A single toothed pulley passes a pool robot's whole traction torque from gearmotor to track.
- Shaft: stainless, 12 mm, with two flats 1.5 mm deep. The flats run from y = 171 to the shaft's end at y = 191, where there is an M4 thread. Nothing supports the pulley on its far side.
- Track: 22 mm wide, from y = 172.5 to 194.5. Its teeth are at 7.4 mm pitch, 2.4 mm high, 3.6 mm wide at the root and 2.2 mm at the tip; their roots lie 1.3 mm inside the pitch line.
- It must turn at the same speed as rollers with 27 teeth.
- 50 rpm, reversing; 3.4 N m in service, 6 N m at a stall, with 220 N across the shaft.
- It runs in chlorinated water without grease.
- Yearly need: 8,000.

Equal speed fixes 27 teeth and a pitch radius of 27 × 7.4 / 2π = 31.8 mm. I mould it in acetal, which slides on the track wet and without grease.

A solid wheel would sink and warp as it cools, so a thin rim joins a 17.8 mm hub by a 2.5 mm web and six spokes. The rim is 23 mm wide, half a millimetre over the track on each side. The bore has two flats to match the shaft. They are parallel, 8.96 mm apart for the shaft's 9 mm, and a countersink leads the shaft in between them. The round sides have draft, which leaves them tightest at the outer end, at 11.96 mm. The pulley is pressed about halfway on, until a screw through the 2.5 mm end wall catches and draws it on until that wall meets the shaft's end. This grip is meant to stop a rattle at each reversal.

At a stall the flats carry about 16 MPa on average, as they bear over the 17 to 18 mm behind the countersink. With the draft of the round sides, each flat would open by 0.18 mm toward the inner end, and only the outer 2 mm would grip. There 6 N m would mean about 140 MPa, twice acetal's yield strength of about 65 MPa, so the flats would give and work loose. Without draft they hold the mould's core harder, so the core is polished lengthwise there. This joint should still be tested at 6 N m.

The part in CadQuery (millimetres):

```python
"""Drive pulley. It hangs on the gearmotor's shaft alone, drawn tight onto its two flats by a screw in the shaft's end.

Z is the brief's y, outward from the robot's centre plane.
"""

import math
import cadquery as cq

WALL = 2.5
DRAFT = 0.6  # rim, grooves, web, hub and spokes; the shaft's bore has 0.55 on its round sides and none on its flats
TOOTH_PITCH = 7.4
PULLEY_TEETH = 27
PITCH_R = TOOTH_PITCH * PULLEY_TEETH / math.tau
BAND_IN = 1.3
TOOTH_H = 2.4
TOOTH_ROOT, TOOTH_TIP = 3.6, 2.2
TRACK_Y, TRACK_W = 172.5, 22
RING_IN, RING_OUT = TRACK_Y - 0.5, TRACK_Y + TRACK_W + 0.5
DRIVE_SHAFT_D = 12
DRIVE_FLAT = 1.5
DRIVE_SHAFT_END = 191


def slope(height, draft=DRAFT):
    return abs(height) * math.tan(math.radians(draft))


def post(d, z0, z1, draft=DRAFT):
    """A round boss or hole, d across at z0, that narrows by the draft toward z1 above it."""
    return cq.Workplane(obj=cq.Solid.makeCone(d / 2, d / 2 - slope(z1 - z0, draft), z1 - z0, cq.Vector(0, 0, z0)))


def toothed_ring(start):
    """A pulley's rim, with a groove on +X."""
    tip = PITCH_R - BAND_IN - 0.05
    floor, mouth = tip - TOOTH_H - 0.15, TOOTH_ROOT / 2 + 0.55
    narrowing = slope(RING_OUT - start)
    ring = (
        cq.Workplane("XZ")
        .polyline([(floor - 2.2, start), (tip, start), (tip - narrowing, RING_OUT), (floor - 2.2 + narrowing, RING_OUT)])
        .close()
        .revolve(360, (0, 0), (0, 1))
    )
    groove = (
        cq.Workplane("XY", origin=(0, 0, RING_OUT + 0.5))
        .polyline([(floor, -TOOTH_TIP / 2 - 0.35), (tip + 1, -mouth - 0.3), (tip + 1, mouth + 0.3), (floor, TOOTH_TIP / 2 + 0.35)])
        .close()
        .offset2D(0.1, "intersection")
        .extrude(start - RING_OUT - 1, taper=DRAFT)
    )
    for k in range(PULLEY_TEETH):
        ring = ring.cut(groove.rotate((0, 0, 0), (0, 0, 1), k * 360 / PULLEY_TEETH))
    return ring


def pulley_hub(d, end):
    """A hub and its spokes."""
    inner, outer = d / 2 - 1.5, PITCH_R - 5
    spokes = (
        cq.Workplane("XY", origin=(0, 0, RING_IN))
        .polarArray((inner + outer) / 2, 30, 360, 6)
        .rect(outer - inner, 1.8)
        .extrude(end - 0.5 - RING_IN, taper=DRAFT)
    )
    return post(d, RING_IN, end).union(spokes)


def flatted(d, flat, z0, z1, draft):
    """A bore with two flats, d across at z1; its round sides widen by the draft toward z0, and its flats stay parallel."""
    between_flats = cq.Workplane("XY", origin=(0, 0, z0)).rect(d - 2 * flat, 2 * d).extrude(z1 - z0)
    return post(d + 2 * slope(z1 - z0, draft), z0, z1, draft).intersect(between_flats)


hub, end = DRIVE_SHAFT_D + 5.8, DRIVE_SHAFT_END + WALL
screw_hole = cq.Workplane("XY", origin=(0, 0, DRIVE_SHAFT_END)).circle(4.5 / 2).extrude(end - DRIVE_SHAFT_END)

result = (
    toothed_ring(RING_IN)
    .union(post(2 * PITCH_R - 10, RING_IN, RING_IN + WALL))
    .union(pulley_hub(hub, end))
    .cut(flatted(DRIVE_SHAFT_D - 0.04, DRIVE_FLAT, RING_IN, DRIVE_SHAFT_END, 0.55))
    .cut(post(DRIVE_SHAFT_D + 1.4, RING_IN, RING_IN + 2.3, 45))  # the countersink is deep enough to bevel the flats too
    .cut(screw_hole)
)
```
